Behind the brush roller of a robot vacuum cleaner, dirt that the brush throws backward must be stopped and kept in reach of the suction.

- The brush opening is 146.6 mm long, in a plastic guard whose underside lies 4.5 mm above the floor.
- Behind the opening a straight rib hangs 2.4 mm down from the guard. The part is fixed to the rib's front face, and the rib runs past both ends of the opening.
- There is 3.4 mm between the opening's edge and the rib.
- It touches the floor while the robot drives at 0.3 m/s. The guard floats with the brush and rises over rugs.
- It must not scratch wood or mark it, and must stand damp floors and grit.
- 100,000 a year.

A lip that rubs on wood all day has to be soft, so this is a plain strip of EPDM rubber, which stands damp and wear. The usual black sheet is filled with carbon black, which can rub off on pale wood, so it must be ordered in a non-marking grade. With no shape beyond its outline, it is cut from sheet on a steel-rule die; a mould would add cost and nothing else.

The strip is 149 mm long, 1.2 mm more than the opening at each end, so little dirt passes round it. It is 4.5 mm high and fills the whole space from the guard's underside to the floor. The upper 2.4 mm is glued to the rib, which takes the push of the dirt. The lower 2.1 mm is free and bends over grit and joints.

At 1.5 mm thick it leaves 1.9 mm to the edge of the opening. The corners are rounded by 0.5 mm.

The model, in CadQuery:

```python
"""Scraper, drawn lying flat: x runs along the brush opening, y up from the floor, and z forward from the rib's front face."""

import cadquery as cq

THIN = 2
ROLLER_X = (-80, 65)
BLADE_T = 1.5
HOOD_FOOT_Z = 6.5

result = (
    cq.Workplane("XY")
    .box(ROLLER_X[1] - ROLLER_X[0] + 4, HOOD_FOOT_Z - THIN, BLADE_T, centered=False)
    .translate((ROLLER_X[0] - 2, 0, 0))
    .edges("|Z")
    .fillet(0.5)
)
```
